Two equal gears pass a robot's tool drive down one side of its wrist, at 1:1. Design the gear.

- Axes: 87 mm apart and parallel.
- Shaft: 10.02 mm, with a seat 12 mm long and a key of 3 × 3 × 10 mm. The gear is pressed on at the bench.
- Behind it, 2 mm away, is the end of the sleeve that holds the shaft. Four M5 cap screws on a 47 mm circle fix that sleeve, heads 8.5 mm across. They must be driven, and undone later, with the gear in place.
- Room: 95 mm across; a cover lies 15.8 mm from the gear's back face.
- Torque up to 12 N m both ways, about 1,700 rpm, greased.
- 600 a year.

At 1:1 and 87 mm apart, both gears have a pitch circle of 87 mm. Module 1.5 gives 58 teeth and 90 mm across the tips, which leaves 2.5 mm in the room.

The screws behind the gear decide its body. Four 14 mm holes on the same 47 mm circle let the 8.5 mm heads and a key through, so shaft, gear and sleeve go in as one cartridge. The holes also give a grip to pull it out again. They leave 11 mm of metal under the teeth and 4.5 mm beside the hub.

The teeth are 10 mm wide and carry 12 / 0.0435 = 276 N, which is little. A 24 mm hub adds 2 mm, so the bore fills the 12 mm seat. The bore is ground to 10 mm for the press fit, with a broached keyway.

The blank is turned from 42CrMo4, drilled and hobbed, and the teeth are induction-hardened against wear.

The part in FreeCAD (millimetres):

```python
"""Cheek gear. The sleeve's screws go in through its four holes, and the whole cartridge is pulled out by them.

Its back face, 2 from the sleeve's end, is at z = 81, and z runs toward the cover.
"""

import math
import FreeCAD as App
import Part
from FreeCAD import Vector

LEAD = 0.5  # lead-in chamfer
ORIGIN, Z_AXIS = Vector(0, 0, 0), Vector(0, 0, 1)


def evenly(count, first=0):
    return [first + 360 * k / count for k in range(count)]


def polar(radius, angle):
    return radius * math.cos(math.radians(angle)), radius * math.sin(math.radians(angle))


def ring(on, radius, angles, z=0):
    return [on.multVec(Vector(*polar(radius, angle), z)) for angle in angles]


def raised(places, z):
    return [p + Vector(0, 0, z) for p in places]


KEY_3 = (3, 3, 10, 1.8)
SMALL_MITRE = (1.5, 20, 10, 11, 23, 20)
SPUR_THIN = 0.03
CROSS_GEAR = (81, 93)
CHEEK_MODULE, CHEEK_TEETH = 1.5, 58
SLEEVE_SCREWS = evenly(4, 45)


def drilled(body, places, d, depth):
    return body.cut([Part.makeCylinder(d / 2, depth + 6, p - Vector(0, 0, depth + 2)) for p in places])


def key_reach(d, key):
    return d / 2 + key[1] - key[3] + 0.3


def key_room(d, key, low, high):
    return Part.makeBox(key_reach(d, key), key[0], high - low + 2, Vector(0, -key[0] / 2, low - 1))


def hub_keyway(body, d, key, low, high):
    return body.cut(key_room(d, key, low, high))


def chamfered(points, lead):
    """A stepped section, given counter-clockwise, with a chamfer on each square outside corner."""
    out = []
    for before, (d, z), after in zip(points[-1:] + points, points, points[1:] + points[:1]):
        a = Vector((before[0] - d) / 2, before[1] - z, 0)
        b = Vector((after[0] - d) / 2, after[1] - z, 0)
        if d and abs(a.dot(b)) < 1e-6 and a.cross(b).z < 0 and min(a.Length, b.Length) > 2.4 * lead:
            out += [(d + 2 * lead * v.x / v.Length, z + lead * v.y / v.Length) for v in (a, b)]
        else:
            out.append((d, z))
    return out


def stepped(low, outside, inside, lead=LEAD):
    """Section of a turned piece that starts at z = low; outside and inside are (diameter, z where it ends)."""
    def side(steps):
        return [p for (d, end), start in zip(steps, [low] + [s[1] for s in steps]) for p in ((d, start), (d, end))]
    return chamfered(side(outside) + side(inside)[::-1], lead)


def turned(points):
    corners = [Vector(d / 2, 0, z) for d, z in points]
    section = Part.Face(Part.makePolygon(corners + corners[:1]))
    return section.revolve(ORIGIN, Z_AXIS, 360)


def flank(module, count, backlash):
    """One side of an involute tooth: (radius, angle from the tooth's middle), from root to tip."""
    pitch, pressure = module * count / 2, math.radians(20)
    base, root, tip = pitch * math.cos(pressure), pitch - 1.25 * module, pitch + module
    half = (math.pi * module / 2 - backlash) / 2 / pitch + math.tan(pressure) - pressure
    radii = [root + (tip - root) * k / 5 for k in range(6)]
    return [(r, half - math.tan(a := math.acos(min(base / r, 1))) + a) for r in radii]


def spline(points):
    curve = Part.BSplineCurve()
    curve.interpolate(points)
    return curve.toShape()


def tooth_gap(side, count, out):
    """The outline between one tooth's side and the next tooth's; out leads past the tips."""
    turn = App.Rotation(Z_AXIS, 360 / count)
    other = [turn.multVec(Vector(p.x, -p.y, p.z)) for p in side]
    mouth = Part.makePolygon([side[-1], side[-1] + out, other[-1] + out, other[-1]])
    return Part.Wire([spline(side), *mouth.Edges, spline(other), Part.makeLine(other[0], side[0])])


def hobbed(body, module, count, low, high):
    """Involute teeth on the blank; a tooth points along +x."""
    backlash = SPUR_THIN * module
    side = [Vector(r * math.cos(a), r * math.sin(a), low - 0.01) for r, a in flank(module, count, backlash)]
    outline = tooth_gap(side, count, Vector(*polar(module, 180 / count), 0))
    gap = Part.Face(outline).extrude(Vector(0, 0, high - low + 0.02))
    return body.cut([gap.rotated(ORIGIN, Z_AXIS, angle) for angle in evenly(count)])


def wheel(module, count, bore, key, low, high, hub, holes=()):
    """A spur gear with 10 of teeth from z = low, and a hub beyond them, up to z = high."""
    gear = turned(stepped(low, [(module * (count + 2), low + 10), (hub, high)], [(bore, high)]))
    gear = gear.rotated(ORIGIN, Z_AXIS, 180 / count)  # the blank's seam lies in a tooth gap
    gear = hub_keyway(gear, bore, key, low, high)
    if holes:
        gear = drilled(gear, raised(holes, low + 10), 14, 10)
    return hobbed(gear, module, count, low, low + 10)


def sleeve_bolts(on, z):
    return ring(on, 23.5, SLEEVE_SCREWS, z)


result = wheel(CHEEK_MODULE, CHEEK_TEETH, SMALL_MITRE[2], KEY_3, *CROSS_GEAR, 24,
               sleeve_bolts(App.Rotation(Z_AXIS, -7), 0))
Part.show(result)
```
